- Body of a hand-turned stopcock. It guides the plug, joins two tubes in line and hangs on them.
- Datum: flow axis x crosses plug axis z.
- Plug: PTFE, 9.12 ±0.011 mm, needing 2 MPa of contact. Its 3.2 mm flow hole lies at z = 0 and its shoulder rests at z = 6.5.
- Retaining ring: top at z = -6.65, with 0.15 mm of play.
- Nut at each end: 7/16-20 UNF. At first touch its mouth is at x = 19.5 and its floor 13.5 mm deeper. The floor must stop on the body 1.25 turns later.
- Ferrule in the nut: tip 7.6 mm across, 2.52 mm before the floor, tapering 17° included for the first 1 mm; root 8.1 mm. A 9.7 mm bore surrounds it.
- Tube: 6.35 × 3.97 mm, inserted 9 mm.
- 3.45 bar, -18 to 93 °C; strong acids and caustic.
- 5,000 a year.

The liquids call for a fully fluorinated plastic, and 5,000 branched pieces a year call for moulding, so the body is injection moulded in PFA.

The barrel runs from z = -6.5 to 6.5, which leaves the ring its play. It is 16 mm across, a 3.5 mm wall round the plug. Its bore is reamed to 9 H7: 0.094 mm of interference at the loose limit still gives about 2.1 MPa. Both ends have 0.4 mm lead-ins.

Each arm ends at x = 19.5 + 13.5 - 1.59 = 31.41, where the nut's floor stops. The seat is 30° included, from 8.1 to 6.6 mm. That is steeper than the ferrule, so the ferrule's tip closes first. The last 3 mm is a plain 9.5 mm nose: thread roots would notch the thin seat wall, and the nut's bore can back it.

The passage widens from 3.2 mm at the centre to 4 mm at the tube's step, which drafts the core.

The part in FreeCAD (millimetres):

```python
"""Body. Origin where the flow axis crosses the plug's."""

import FreeCAD as App
import Part
from FreeCAD import Vector
from math import radians, tan

def slope(length, angle):
    return length * tan(radians(angle))


ORIGIN, X, Y, Z = Vector(0, 0, 0), Vector(1, 0, 0), Vector(0, 1, 0), Vector(0, 0, 1)
CHAMFER = 0.4
THREAD_D, PITCH = 11.11, 1.27  # 7/16-20 UNF
CREST_D, ROOT_D, CREST, FLANK_ANGLE = 11, 9.5, 0.2, 30  # its male form, class 2A, flat at crest and root
TUBE_D, TUBE_BORE = 6.35, 4  # 1/4 x 5/32 inch fluoropolymer tube
SOCKET_D = TUBE_D + 0.15
ORIFICE = 3.2
BARREL_D, BARREL_H = 16, 13
THREAD_X, OPEN_TURNS = 14.5, 6  # turns that show beside a loosened nut
WITNESS_D, WITNESS_H = 7, 0.1
BORE_D = 9
SOCKET_DEPTH = 9
SEAT_D, THROAT_D, SEAT_ANGLE = 8.1, 6.6, 15
NOSE_L = 3  # plain end of the arm, so that no thread notches the wall of the seat
NUT_X = 19.5
NUT_DEPTH = 13.5
ROOT_R = 0.2
SWAGE_TURNS = 1.25  # from the ferrule's first touch to the stop: one turn seals, the rest takes up creep
ARM_X = NUT_X + NUT_DEPTH - SWAGE_TURNS * PITCH
NOSE_X = ARM_X - NOSE_L
STEP_X = ARM_X - SOCKET_DEPTH
PLAIN_X = THREAD_X + OPEN_TURNS * PITCH


def port():
    """The hollow of one arm: flow passage, tube socket and conical seat, chamfered to clear the ferrule's root."""
    seat_depth = (SEAT_D - THROAT_D) / 2 / slope(1, SEAT_ANGLE)
    mouth = SEAT_D / 2 - slope(ROOT_R, SEAT_ANGLE)
    points = [(0, 0), (ARM_X, 0), (ARM_X, mouth + ROOT_R), (ARM_X - ROOT_R, mouth), (ARM_X - seat_depth, THROAT_D / 2),
              (STEP_X, SOCKET_D / 2), (STEP_X, TUBE_BORE / 2), (0, ORIFICE / 2)]
    profile = Part.makePolygon([Vector(x, y, 0) for x, y in points], True)
    return Part.Face(profile).revolve(ORIGIN, X, 360)


def threaded_arm():
    """One solid arm along z. The thread shows beside the nut, so its ridge is drawn."""
    foot = ROOT_D / 2 - 0.05
    half = CREST / 2 + slope(CREST_D / 2 - foot, FLANK_ANGLE)
    points = [(foot, -half), (CREST_D / 2, -CREST / 2), (CREST_D / 2, CREST / 2), (foot, half)]
    ridge = Part.makePolygon([Vector(x, 0, z) for x, z in points], True)
    helix = Part.makeHelix(PITCH, PITCH / 2, foot)
    half_turn = Part.Wire(helix).makePipeShell([ridge], True, True)
    turns = [half_turn.rotated(ORIGIN, Z, 180 * i).translated(Vector(0, 0, THREAD_X + (i + 1) * PITCH / 2))
             for i in range(2 * OPEN_TURNS)]
    # Seam turned away from the ends of the half turns
    core = Part.makeCylinder(ROOT_D / 2, PLAIN_X).rotated(ORIGIN, Z, 90)
    # The same thread runs on to its chamfer behind the nose; inside the nut it is drawn plain
    points = [(0, PLAIN_X), (THREAD_D / 2, PLAIN_X), (THREAD_D / 2, NOSE_X - (THREAD_D - ROOT_D) / 2),
              (ROOT_D / 2, NOSE_X), (ROOT_D / 2, ARM_X), (0, ARM_X)]
    profile = Part.makePolygon([Vector(0, y, z) for y, z in points], True)
    plain = Part.Face(profile).revolve(ORIGIN, Z, 360)
    return core.multiFuse(turns + [plain])


def solid_body():
    """The body before it is hollowed."""
    arm = threaded_arm().rotated(ORIGIN, Y, 90)
    # Barrel, with a faint round mould mark on its front
    base = Vector(0, 0, -BARREL_H / 2)
    mark = Part.makeCylinder(WITNESS_D / 2, BARREL_D, ORIGIN, -Y)
    mark = mark.common(Part.makeCylinder(BARREL_D / 2 + WITNESS_H, BARREL_H, base))
    barrel = Part.makeCylinder(BARREL_D / 2, BARREL_H, base).fuse(mark)
    # Arms
    return barrel.multiFuse([arm, arm.rotated(ORIGIN, Z, 180)])


solid, hollow = solid_body(), port()
# Plug bore, with a lead-in at both ends
body = solid.cut(Part.makeCylinder(BORE_D / 2, BARREL_H, Vector(0, 0, -BARREL_H / 2)))
rims = [e for e in body.Edges if isinstance(e.Curve, Part.Circle) and abs(e.Curve.Radius - BORE_D / 2) < 1e-6]
body = body.makeChamfer(CHAMFER, rims)
for angle in (0, 180):
    body = body.cut(hollow.rotated(ORIGIN, Z, angle))

result = body
Part.show(result)
```
